Three ring transformers under the breaker's lid measure the line currents and power its overcurrent trip. We need the body that encloses one wound core and hangs it from the lid sheet, round a bushing of 54 mm. The bushing insulates the high voltage.

The wound core is 66 mm in the bore, 98 mm outside, 44 mm high and weighs about 1 kg. Its 5 mm cable leaves 36 mm below the sheet, 40° off the line of the studs.

Two M8 studs stand 132 mm apart across the bushing. Their weld collars are 10 mm in diameter and 2.5 mm high.

Square to the studs' line, ribs 25 mm deep stand 60 mm from the middle bushing's axis on both sides. Along that line, a liner 66 mm from the axis comes up to 34 mm below the sheet.

Dew forms in the tank, and every operation jolts the lid. Quantity: 4,500 a year.

Epoxy is cast round the wound core under vacuum. With the air drawn out, resin fills the spaces between the turns, so dew can't reach them and jolts can't rub them.

The skin is 3 mm thick in the bore and outside, and 4 mm at both ends. That makes a ring of 60 mm bore, 104 mm outside and 52 mm high. It clears the bushing by 3 mm and the ribs by 8 mm.

The ribs leave no room for fixings on their sides, so two ears reach out along the studs' line. They are 12 mm thick and flush with the top, and so pass above the liner. Each is about 52 mm wide where it leaves the ring and tapers to 22 mm, which keeps the root strong in a brittle material.

The ears' holes are 11 mm, not 9, to swallow the weld collars. Otherwise the casing would stand on them, 2.5 mm off the sheet. The cable lies in the mould and the resin closes on it, so its opening is 5 mm, just as wide as the cable. A 6 mm opening would leave 0.5 mm all round, down to the winding, and dew could creep in there. Epoxy doesn't stick to the cable's PTFE, so before casting the sheath is etched with sodium where it passes through the skin.

CAD program (OpenSCAD, mm):

```openscad
// Transformer casing.

$fn = 192;

eps = 0.01;

STUD_COLLAR = 10;
CT_R = 52;
CT_BORE = 30;
CT_H = 52;
CT_STUDS = 132;
CT_EAR_T = 12;
SIDES = [-1, 1];

// inner radius, outer radius, cover at each end
CT_WINDING = [CT_BORE + 3, CT_R - 3, 4];
CT_CORE = [CT_BORE + 5.5, CT_R - 5.5, 7];
CT_LEAD_ANGLE = 40;
CT_LEAD_Z = -36;
CT_CABLE_D = 5;

// Two round ends and their tangents.
module arm(a, radius_a, b, radius_b) {
    hull() {
        translate(a) circle(radius_a);
        translate(b) circle(radius_b);
    }
}

module ct_ring(inner, outer, cover) {
    rotate_extrude()
        translate([inner, cover - CT_H])
            square([outer - inner, CT_H - 2 * cover]);
}

// 600 turns: 600 / 1 A; the core is bonded to its earthed end
module transformer_winding() {
    difference() {
        ct_ring(CT_WINDING[0], CT_WINDING[1], CT_WINDING[2]);
        // between its two ends
        rotate([0, 0, CT_LEAD_ANGLE])
            translate([CT_CORE[1] - 1, -1.5, CT_LEAD_Z - 7])
                cube([CT_R - CT_CORE[1] + 1, 3, 14]);
    }
}

module transformer_casing() {
    difference() {
        union() {
            translate([0, 0, -CT_EAR_T])
                linear_extrude(CT_EAR_T)
                    difference() {
                        for (s = SIDES)
                            arm([0, 0], CT_R - 6, [s * CT_STUDS / 2, 0], 11);
                        for (s = SIDES)
                            translate([s * CT_STUDS / 2, 0])
                                circle(d = STUD_COLLAR + 1);
                    }
            translate([0, 0, -CT_H])
                cylinder(r = CT_R, h = CT_H);
        }
        translate([0, 0, -CT_H - eps])
            cylinder(r = CT_BORE, h = CT_H + 2 * eps);
        ct_ring(CT_CORE[0], CT_CORE[1], CT_CORE[2]);
        transformer_winding();
        // the cable lies in the mould, its sheath etched here, and the resin closes on it
        rotate([0, 0, CT_LEAD_ANGLE])
            translate([CT_R - 4, 0, CT_LEAD_Z])
                rotate([0, 90, 0])
                    cylinder(d = CT_CABLE_D, h = 4 + eps);
    }
}

transformer_casing();
```
